Thrown to on, the toggle of a breaker or residual current device pushes its contact lever closed through this piece. Measured across from the pole's middle plane, the toggle has a 2.1 mm eye from -4.5 to 4.5 mm, the lever a 2.1 mm slot from 0.95 to 3.95 mm, and a latch props the piece from -0.95 to -3.95 mm; eye and slot work 12.8 mm apart with parallel axes, and a wall stands at 7.7 mm. Where one piece closes four poles the thrust is 4 × 160 N mm on a 7.4 mm arm, or 86 N, held for months at up to 44 °C, and 10,000 pieces are needed a year.

Eye, slot and prop can all be reached from one side, so a U of 2 mm wire does the job without separate pins. Its legs are 12.8 mm apart and end at -4 mm: inside the toggle's eye, and across the full width of the latch's prop.

The back of the U runs at 6.55 mm, outside toggle and lever. Its outer face is 0.15 mm from the wall, which keeps the legs from sliding out. The bends have a 2 mm radius on the wire's centre line and start 0.05 mm outside the toggle; a larger radius would jam in the eye.

The lever loads its leg 4.1 mm from the back. That alone bends the wire with 86 × 4.1 / 0.785 = 449 MPa, too much for soft steel. So C45 wire is bent soft, since hard wire would crack at an inside radius of 1 mm, then hardened to 42 HRC and blackened.

The model, in build123d:

```python
"""Toggle link."""

from build123d import *

link_l = 12.8
link_d = 2
link_r = 2
link_x = 6.55
link_end = -4


def bent_wire(points, d, r):
    with BuildLine() as path:
        FilletPolyline(*points, radius=r)
    with BuildSketch(Plane(points[0], z_dir=Vector(points[1]) - Vector(points[0]))) as section:
        Circle(d / 2)
    sweep(section.sketch, path.line)


link_line = [(link_end, 0, 0), (link_x, 0, 0), (link_x, link_l, 0), (link_end, link_l, 0)]

with BuildPart() as part:
    bent_wire(link_line, link_d, link_r)

result = part.part
```
